A power diode's top contact has to be joined to a pad beside it, carrying 126 A rms and a 2 kA half-wave of 10 ms, with solder at both ends and gel all round. Taking the chip's centre and the pads' top surface as zero, the contact is a 7.5 mm square plate with its top at 1.52 mm, and the target pad is 13 mm wide and starts 6.8 mm along; a terminal's foot stands on it from 10.2 mm, and a bar crosses overhead at 5.6 mm and comes down to the pad at 10.0 mm. The opposite pole must stay at least 1.2 mm away: the chip's edge at 4.75 mm (top at 0.91 mm), its lower plate at 5.0 mm (top at 0.61 mm) and that plate's pad, which ends at 5.3 mm. Production is 400,000 a year.

A bent copper strip carries the surge with ease: at 7.2 × 0.91 = 6.6 mm² it warms by about 3 K in the 10 ms fault. In steady use it runs at 19 A/mm², which a short strap with a soldered, cooled foot can bear. A progressive die makes it in one thickness.

From the plate the strip climbs at 55° into an arch. Its underside passes 2.4 mm above the chip's top at the edge, and its leg comes down 1.4 mm clear of the lower plate and its pad. The arch's top, at 4.2 mm, stays 1.4 mm below the bar.

Along its sides a strip as wide as the plate, 7.5 mm, misses the 1.2 mm: its edge lies 1.0 mm inside the chip's and 0.61 mm above it, which makes 1.17 mm. The narrow part is therefore 7.2 mm wide; its edge lies 1.15 mm inside the chip's, and that gives 1.30 mm.

On the crown the strip widens from 7.2 to 12 mm. The foot must end before the bar's leg, so its flat is only 1.9 mm long, and the extra width gives it 23 mm² of solder. The bends have a 0.75 mm inside radius.

The model, in OpenSCAD:

```openscad
// Clip.

$fn = 96;

GEL_Z = 12.5;
TILE_L = 31.2;
CHIP_T = 0.3;
PLATE_T = 0.61;
STACK_H = CHIP_T + 2 * PLATE_T;
CLIP_W = 7.2;
CLIP_FOOT_W = 12;
CLIP_T = 0.91;
CLIP_R = 0.75;
CLIP_STEP = 5;
CLIP_CORNER = 0.45;
CLIP_TAIL = 3.4;
CLIP_KNEE = 2.6;
CLIP_ARCH = 1.8;
CLIP_ANGLE = 55;
CLIP_SPAN = 6.7;
CLIP_FOOT = 3.1;

function heading(a, b) = atan2(b[1] - a[1], b[0] - a[0]);
function left(angle) = [-sin(angle), cos(angle)];

// One side of a strip, at a distance to the left of its middle line, with bends of radius r.
function strip_side(path, r, distance) =
    let (last = len(path) - 1, steps = ceil($fn / 4))
    [
        path[0] + distance * left(heading(path[0], path[1])),
        for (i = [1 : last - 1])
            let (
                start = heading(path[i - 1], path[i]),
                turn = heading(path[i], path[i + 1]) - start,
                bend = sign(turn) * r,
                centre = path[i] - r * tan(abs(turn) / 2) * [cos(start), sin(start)]
                         + bend * left(start)
            )
            for (k = [0 : steps])
                centre + (distance - bend) * left(start + turn * k / steps),
        path[last] + distance * left(heading(path[last - 1], path[last]))
    ];

// The edge of a strip that is bent along a middle line.
module strip_section(path, thickness, radius) {
    r = radius + thickness / 2;
    upper = strip_side(path, r, thickness / 2);
    lower = strip_side(path, r, -thickness / 2);
    polygon(concat(lower, [for (i = [len(upper) - 1 : -1 : 0]) upper[i]]));
}

// From the anode plate, in an arch over the chip's edge, down to the anode pad.
function clip_path() =
    let (
        foot = CLIP_T / 2,
        seat = STACK_H + CLIP_T / 2,
        crown = seat + CLIP_ARCH,
        run = CLIP_ARCH / tan(CLIP_ANGLE)
    )
    [
        [-CLIP_TAIL, seat], [CLIP_KNEE, seat], [CLIP_KNEE + run, crown],
        [CLIP_SPAN, crown], [CLIP_SPAN, foot], [CLIP_SPAN + CLIP_FOOT, foot]
    ];

// it widens on its crown, for a broad foot
module plan() {
    offset(r = -CLIP_CORNER) offset(delta = CLIP_CORNER)  // inner corners
        offset(r = CLIP_CORNER) offset(delta = -CLIP_CORNER)  // outer corners
            translate([CLIP_STEP, 0]) {
                square([TILE_L, CLIP_W], center = true);
                translate([0, -CLIP_FOOT_W / 2])
                    square([TILE_L, CLIP_FOOT_W]);
            }
}

module clip() {
    intersection() {
        rotate([90, 0, 0])
            linear_extrude(height = 2 * CLIP_FOOT_W, center = true)
                strip_section(clip_path(), CLIP_T, CLIP_R);
        linear_extrude(height = 2 * GEL_Z, center = true)
            plan();
    }
}

clip();
```
